- Needed: 26 a year, on the solar panels of a small satellite.
- Job: joins the plus land on a circuit board to the back of the first solar cell in a string.
- Datum: the middle of the cell's lower edge, at the board's surface.
- Cell: 69 mm wide, bonded flat on the board. Along its lower edge the back contact lies bare in a recess 1.5 mm deep inward and 0.05 mm high.
- Land: on the board, directly outside the cell's edge. Other parts begin 2.7 mm from the edge.
- Current: 0.42 A. One cracked joint must not cut the string.
- The cell must not be lifted off its bond.
- Sunlight and shadow in every orbit, in vacuum.

The recess is only 0.05 mm high, so the bus is foil of half that thickness, 0.025 mm, and lies flat from land to contact. Foil of the full 0.05 mm would leave no height for solder or plating, and a soldered joint would lift the cell off its bond; the thinner foil leaves 0.025 mm for both. Copper solders easily and carries the current in any one tab: 0.42 A over 8 × 0.025 mm is 2.1 A per mm2. Gold plating keeps it solderable.

Three tabs, each 8 mm wide and 22.5 mm apart, make three joints on the cell, so one may crack without cutting the string. Each tab is 3 mm long. It reaches 1.2 mm under the cell, within the 1.5 mm contact, and leaves 1.8 mm on the land, clear of the parts at 2.7 mm.

A spine 0.8 mm wide joins the tabs along their outer ends. The three are then placed as one piece. The spine is narrow, so it adds little stiffness between the joints as board and copper grow differently.

The outline is cut flat by laser and needs no bend.

The model, in build123d:

```python
"""Back bus."""

from functools import cache
from build123d import *

BUS_X, BUS_TAB, BUS_W, BUS_T, BUS_LAP = 22.5, (8, 3), 0.8, 0.025, 1.2  # half as thick as the cell's recess is high: the rest is for solder and plating


def comb(start, length):
    """The outline of a bus: three tabs that run along Y from a spine at start."""
    edge = (Align.CENTER, Align.MIN)
    with BuildSketch() as outline:
        with Locations((0, start)):
            Rectangle(2 * BUS_X, BUS_W, align=edge)
            with GridLocations(BUS_X, 0, 3, 1):
                Rectangle(BUS_TAB[0], length, align=edge)
    return outline.sketch


@cache
def make_back_bus():
    """From the string's plus land under the back of its first cell."""
    with BuildPart() as bus:
        extrude(comb(BUS_LAP - BUS_TAB[1], BUS_TAB[1]), BUS_T)
    return bus.part


result = make_back_bus()
```
